We need the upper plate of a six-legged rover's body, three a year. Datum: body centre, angles from +x.

- Six leg servos, at 30° and every 60°: bolts M3 at radius 112, ±16 across; screws M2 at radius 109, ±10.25.
- Five side panels, at −60, 0, 60, 120 and 180°: M3 clearance holes at radius 105, ±26.
- Deck posts, M3: radius 90, at 105, 165, 225, 285 and 345°.
- Drill tower posts, M3: (49.8, 70.0) and (92.2, 12.0). They pull up with 70 N, 150 N at peak.
- Drill tube bush: 18.6 spigot at (71.0, 41.0).
- Power inlet: 11 × 21.5 body at radius 97, 120°, long side across; M3 at ±15.
- Socket below: M3 at (−15, 57) and (−45, 57).

The hips sweep in to radius 124 at the corners. A hand must reach the electronics in the middle from above. Indoor use, dusty.

Everything this plate holds lies flat against it, above or below, so a single laser-cut sheet does it without bends or tooling. I choose 1.9 mm 5052 aluminium, tumbled to break the edges and anodised grey.

The outline is a hexagon 226 across flats. Its corners are cut off at radius 123, since a full point would reach 130 and foul the hips, which sweep in to 124.

A hexagonal opening, about 100 across flats with 6 mm corner radii, gives the hand its way to the electronics. It still leaves metal round the socket's screws and the tower posts.

M3 holes are 3.4 and M2 holes 2.4, so many fixings can find their places together. The bush gets an 18.8 hole and the inlet an 11.4 × 21.9 window, 0.1 and 0.2 of play a side.

CAD program (CadQuery, mm):

```python
"""Top plate."""

import math
import cadquery as cq

SHEET = 1.9                       # aluminium plates
M3_CLEAR = 3.4
M2_CLEAR = 2.4
PLAY = 0.2                        # a side round the inlet, and on the diameter round the bush
SERVO_SCREW_Y = 10.25
HORN_SIDE_HOLES = [(29, -SERVO_SCREW_Y), (29, SERVO_SCREW_Y)]
BODY_APOTHEM = 113
BODY_CORNER = 123
OPENING_R = 58
HIP_R = 138
PANEL_SCREW_R, PANEL_SCREW_PITCH = 105, 52
PANEL_SIDES = (-60, 0, 120, 180)
POWER_SIDE = 60
INLET_R, INLET_SIDE = 97, 120                                              # it looks up, so the supply cable rises clear of the legs
INLET_SIZE = (11, 21.5, 14)
INLET_SCREWS = 30
LINK_AT = (-30, 44)
LINK_EAR_Y = 13
MOUNT_BOLT_X = 26
MOUNT_BOLT_Y = 16
POST_R = 90
POST_ANGLE = -15
TOWER_AT_R, TOWER_AT_ANGLE, TOWER_TURN = 82, 30, 15
BASE_SCREWS = [(-13, 33.5), (13, -33.5)]                                   # the drill tower's two posts, from the tower's middle
BUSH_SPIGOT = 18.6
CORNERS = range(30, 390, 60)


def polar(r, angle):
    return (r * math.cos(math.radians(angle)), r * math.sin(math.radians(angle)))


def turned_by(point, angle):
    x, y = point
    c, s = polar(1, angle)
    return (x * c - y * s, x * s + y * c)


TOWER_AT = polar(TOWER_AT_R, TOWER_AT_ANGLE)
DECK_POSTS = [polar(POST_R, POST_ANGLE + 60 * k) for k in range(2, 7)]
POSTS = DECK_POSTS + [(TOWER_AT[0] + x, TOWER_AT[1] + y) for x, y in (turned_by(at, TOWER_TURN) for at in BASE_SCREWS)]
MOUNT_BOLTS = [(MOUNT_BOLT_X, -MOUNT_BOLT_Y), (MOUNT_BOLT_X, MOUNT_BOLT_Y)]
INLET_HOLES = [turned_by((INLET_R, y), INLET_SIDE) for y in (-INLET_SCREWS / 2, INLET_SCREWS / 2)]
LINK_EARS = [(LINK_AT[0] + side * INLET_SCREWS / 2, LINK_AT[1] + LINK_EAR_Y) for side in (1, -1)]
PANEL_SCREWS = [(PANEL_SCREW_R, y) for y in (-PANEL_SCREW_PITCH / 2, PANEL_SCREW_PITCH / 2)]


def body():
    """Six sides with a leg at each cut-off corner."""
    half = (BODY_APOTHEM - BODY_CORNER * math.cos(math.pi / 6)) * 2
    outline = [turned_by((BODY_CORNER, y), corner) for corner in CORNERS for y in (-half, half)]
    return cq.Workplane("XY").polyline(outline).close().extrude(SHEET).edges("|Z").fillet(3)


def at_legs(spots):
    """The same spots at every leg, measured inwards from its hip."""
    return [turned_by((HIP_R - x, y), corner) for corner in CORNERS for x, y in spots]


opening = (
    cq.Workplane("XY")
    .polygon(6, 2 * OPENING_R)
    .extrude(SHEET)
    .edges("|Z")
    .fillet(6)
    .rotate((0, 0, 0), (0, 0, 1), 30)
)

inlet = (
    cq.Workplane("XY")
    .center(INLET_R, 0)
    .rect(INLET_SIZE[0] + 2 * PLAY, INLET_SIZE[1] + 2 * PLAY)
    .extrude(SHEET)
    .edges("|Z")
    .fillet(0.5)
    .rotate((0, 0, 0), (0, 0, 1), INLET_SIDE)
)

panel_holes = [turned_by(at, side) for side in (*PANEL_SIDES, POWER_SIDE) for at in PANEL_SCREWS]
m3_holes = at_legs(MOUNT_BOLTS) + panel_holes + POSTS + INLET_HOLES + LINK_EARS

result = (
    body()
    .cut(opening)
    .cut(inlet)
    .pushPoints(m3_holes)
    .circle(M3_CLEAR / 2)
    .cutBlind(SHEET)
    .pushPoints(at_legs(HORN_SIDE_HOLES))
    .circle(M2_CLEAR / 2)
    .cutBlind(SHEET)
    .pushPoints([TOWER_AT])
    .circle((BUSH_SPIGOT + PLAY) / 2)
    .cutBlind(SHEET)
)
```
